- Insulates and supports the upper or lower edge of a foil coil. Two a coil, 3,600 a year, interchangeable.
- The foil pack is a closed ring, 11 mm thick and 140 mm high. z is measured outward from its edge.
- An earthed yoke lies 13.7 mm beyond the upper edge and 15 mm beyond the lower one. Creepage needed: 6.3 mm, together with the blocks that clamp the coil.
- Glass tape 1 mm thick is drawn taut over the ring's outer edge and needs a rounded corner.
- At the front, the ring's inner face lies on a copper bar. At the upper end this bar starts to bend forward at z = 3, with a 6 mm inside radius, into the ring's space.
- It passes the coil's end clamping into the foil edge. Class F heat, vacuum varnish.

The edge insulation has to fill the space over every turn, so I wind aramid strip in beside the foil, turn for turn. It then has the foil pack's own plan, and varnish makes it one solid ring that can carry the clamping.

It is 6 mm high. With the tape and the clamping blocks beyond it, the path to the yoke is over 13 mm.

The bar's bend decides the front. At z = 6 it has come forward by 6 - √(36 - 9) = 0.8 mm. So the ring's inner face there stands 1 mm forward of the foil's, and the strip doesn't ride up on the bend. Both ends get this relief, and one shape serves for both.

The outer edge is rounded to 2 mm, which gives the tape an outside radius of 3 mm.

The part in CadQuery (millimetres):

```python
"""Margin strip. Aramid strip, wound in along each edge of the foil."""

import math
import cadquery as cq

LEG_W = 50
STACK = 80
TIE_T = 2.66
TIE_Y = STACK / 2 + TIE_T   # outer face of a tie plate
BAR_T = 6
WEDGE_L = 150
WEDGE_TIP = 1
WEDGE_TAPER = 0.02
WEDGE_RISE = 30             # one wedge stands on the foot; the other is driven tight with this much travel to spare
WEDGE_BUTT = WEDGE_TIP + WEDGE_L * WEDGE_TAPER
WEDGE_ROOM = WEDGE_TIP + WEDGE_BUTT - WEDGE_RISE * WEDGE_TAPER
FORMER_W = LEG_W + 1
FORMER_R = 2.5
FORMER_T = 2
PAD_T = 13
TURNS = 5
FOIL_T = 1
FOILS = 2
FILM_T = 0.2                # class F aramid and polyester laminate between the turns
MARGIN = 6                  # insulation above and below the foil
BEND_ROOM = 1               # between the margin and the inner bar's bend
DUCT_W = 7                  # air all round the former; it also keeps the foil out of the gaps' stray flux
EYE_NOSE, EYE_NOSE_R, EYE_SHOULDER = 17.5, 2, 50
WRAP_T = 1
WRAP_R = 3
BUILD = TURNS * (FOILS * FOIL_T + FILM_T)
EYE_X, EYE_Y, EYE_R = (size + FORMER_T + DUCT_W for size in (FORMER_W / 2, TIE_Y, FORMER_R))
PAD_Y = TIE_Y + WEDGE_ROOM + FORMER_T + PAD_T / 2
START_Y = PAD_Y + PAD_T / 2 + BAR_T     # the foil starts on the inner bar and ends on the outer one


def rounded_block(back, shoulder, nose, shoulder_r, nose_r):
    """A coil's plan, from the three corners of its right half, as high as the margin."""
    right = [back, shoulder, nose]
    left = [(-x, y) for x, y in reversed(right)]
    return (
        cq.Workplane("XY")
        .polyline(right + left)
        .close()
        .extrude(MARGIN)
        .edges("|Z and (not <Y)")
        .fillet(shoulder_r)
        .edges("|Z and <Y")
        .fillet(nose_r)
    )


def coil_eye(nose_y):
    """The first turn's way round the duct bars and the inner bar."""
    return rounded_block(
        (EYE_X, EYE_Y), (EYE_X, -EYE_SHOULDER), (EYE_NOSE, -nose_y), EYE_R, EYE_NOSE_R
    )


def coil_outside():
    """The last turn's way."""
    slant = math.atan2(EYE_X - EYE_NOSE, START_Y - EYE_SHOULDER)    # of the flank, from the Y axis
    return rounded_block(
        (EYE_X + BUILD, EYE_Y + BUILD),
        (EYE_X + BUILD, -EYE_SHOULDER - BUILD * math.tan(slant / 2)),
        (EYE_NOSE + BUILD * math.tan(math.pi / 4 - slant / 2), -START_Y - BUILD),
        EYE_R + BUILD,
        EYE_NOSE_R + BUILD,
    )


margin = (
    coil_outside()
    .faces(">Z")
    .edges()
    .fillet(WRAP_R - WRAP_T)
    .cut(coil_eye(START_Y + BEND_ROOM))
)

result = margin
```
